- Belly plate under one axle of an 8.5 kg robot. It slides over stones and guards the steering.
- Datum: floor under the axle's middle; x across, y toward the robot's middle, z up.
- The plate may not hang lower than z = 28.
- Axle housing: flat underside at z = 33, y = ±34, with screw points at x = ±17, y = ±15.
- Steering post: a 14 mm foot at z = 33, y = 74.5, with an M3 thread. It can rise 0.5 mm before the steering crank on it is pinched against the tub. At the other axle a link anchor also needs a screw at y = 94.5.
- Two upright side braces: inner faces at x = ±22, holes at y = 119.5, z = 38.
- Bumper mount: two pads facing outward at y = -62, x = ±18.5, z = 46. The bumper's underside is at z = 86.5.
- Load: 83 N anywhere underneath.
- 80 a year.

One piece serves both axles, so it has the screw holes for both the post and the anchor.

The plate is 47 mm wide and 3 mm thick, with its underside at z = 30. The worst place for a stone is between the housing's edge and the braces, a span of 85 mm. There 83 N gives 1,770 N mm, about 29 MPa across the post's screw hole. Sintered PA12 takes near 45 MPa. Alone it would bend by up to 6 mm, but after 0.5 mm the post pinches the steering crank against the tub, which then takes most of the load. The friction of some 76 N there costs the steering servo about 0.2 N m of its rated 0.7 N m, so the steering turns stiffly until the stone is passed.

At the outer end the plate curves up into a ramp that reaches z = 86, just under the bumper, so that a kerb doesn't catch an edge. It lifts the robot only over things lower than z = 36, where it slopes at 17°. Above that it stands at 69° to 74°, too steep to slide up, and only shields what lies behind it. Printing gives this curve, the bosses behind it and the two brace ears without a mould. Screw heads underneath are countersunk, and those in the ramp sit in recesses. The round rims of these recesses stand out of the ramp, by 3 mm at their lower edge, and alone they would catch a stone as it slides out from under the plate. So each rim has a slope under it, as wide as the rim's 9.5 mm, which rises at 38° from the ramp's rounded bend to the rim's lower edge.

The model, in FreeCAD:

```python
"""Skid plate."""

import math

import FreeCAD as App
import Part
from FreeCAD import Vector

WHEELBASE = 305
SKID_Z, SKID_T, SKID_HALF, SKID_END = 30, 3, 23.5, 126
BULK_TOP = 86
SKID_SCREWS = [(x, y) for x in (-17, 17) for y in (-15, 15)]
RAMP = [(-44, SKID_Z), (-64, 36), (-70, 52), (-80, 86)]
RAMP_BACK = [(-43.5, SKID_Z + SKID_T), (-61.5, 38.4), (-67, 52.8), (-76.8, BULK_TOP)]
RAMP_SCREWS, RAMP_SEAT = [(-18.5, 46), (18.5, 46)], -66
CRANK_Y = 74.5
CRANK_ARM = 20
ANCHOR_SCREW = (0, CRANK_Y + CRANK_ARM)
BRACE_X = 22
BRACE_LOW = (33, 38)
PILOT = 2.3
CLEAR = 3.4
X, Y, Z = Vector(1, 0, 0), Vector(0, 1, 0), Vector(0, 0, 1)
SIDES = (-1, 1)


def outline(points, x):
    """A closed outline through (y, z) corners; a third number rounds that corner."""
    corners = [Vector(x, p[0], p[1]) for p in points]
    edges = []
    start = corners[0]  # the first corner stays sharp
    for i in range(1, len(points)):
        corner = corners[i]
        if len(points[i]) > 2:
            radius = points[i][2]
            back = (corners[i - 1] - corner).normalize()
            ahead = (corners[(i + 1) % len(corners)] - corner).normalize()
            half = back.getAngle(ahead) / 2
            reach = radius / math.tan(half)
            first, last = corner + back * reach, corner + ahead * reach
            middle = corner + (back + ahead).normalize() * (radius / math.sin(half) - radius)
            edges.append(Part.LineSegment(start, first).toShape())
            edges.append(Part.Arc(first, middle, last).toShape())
            start = last
        else:
            edges.append(Part.LineSegment(start, corner).toShape())
            start = corner
    edges.append(Part.LineSegment(start, corners[0]).toShape())
    return Part.Face(Part.Wire(edges))


def prism(points, low, high):
    """An outline in (y, z), extruded along x."""
    return outline(points, low).extrude(X * (high - low))


def rod(d, mouth, way, depth):
    return Part.makeCylinder(d / 2, depth, Vector(*mouth), way)


def countersink(shape, mouth, way, depth, head=6.2):
    """For a 3 mm screw with a 90 degree head."""
    cone = Part.makeCone(head / 2, CLEAR / 2, (head - CLEAR) / 2, Vector(*mouth), way)
    return shape.cut(cone).cut(rod(CLEAR, mouth, way, depth))


top = SKID_Z + SKID_T
ramp = [(*RAMP[0], 20), (*RAMP[1], 6), (*RAMP[2], 30), RAMP[3]]
skid = prism([(SKID_END, SKID_Z), *ramp, *reversed(RAMP_BACK), (SKID_END, top)], -SKID_HALF, SKID_HALF)

ear = WHEELBASE / 2 - BRACE_LOW[0]
for side in SIDES:  # ears for the braces
    low, high = sorted((side * (BRACE_X - 8), side * BRACE_X))
    profile = [(ear - 12, top), (ear + 5, top), (ear + 5, BRACE_LOW[1] + 4, 3), (ear - 5, BRACE_LOW[1] + 4, 3)]
    skid = skid.fuse(prism(profile, low, high)).removeSplitter()
    skid = skid.cut(rod(PILOT, (side * BRACE_X, ear, BRACE_LOW[1]), X * -side, 8))

for x, z in RAMP_SCREWS:
    skid = skid.fuse(rod(9.5, (x, RAMP_SEAT - 3, z), Y, 7)).removeSplitter()
    # a slope from within the ramp's bend leads stones over the rim
    slope = [(RAMP[1][0] + 1.5, RAMP[1][1]), (RAMP_SEAT - 3, z - 5), (RAMP_SEAT - 3, z), (RAMP_SEAT, z)]
    skid = skid.fuse(prism(slope, x - 4.75, x + 4.75)).removeSplitter()
    skid = skid.cut(rod(6.4, (x, RAMP_SEAT, z), Y * -1, 10))
    skid = skid.cut(rod(CLEAR, (x, RAMP_SEAT, z), Y, 4))

for x, y in (*SKID_SCREWS, ANCHOR_SCREW):
    skid = countersink(skid, (x, y, SKID_Z), Z, SKID_T)
skid = countersink(skid, (0, CRANK_Y, SKID_Z), Z, SKID_T, 6.72)  # ISO 10642 M3

result = skid.removeSplitter()
Part.show(result)
```
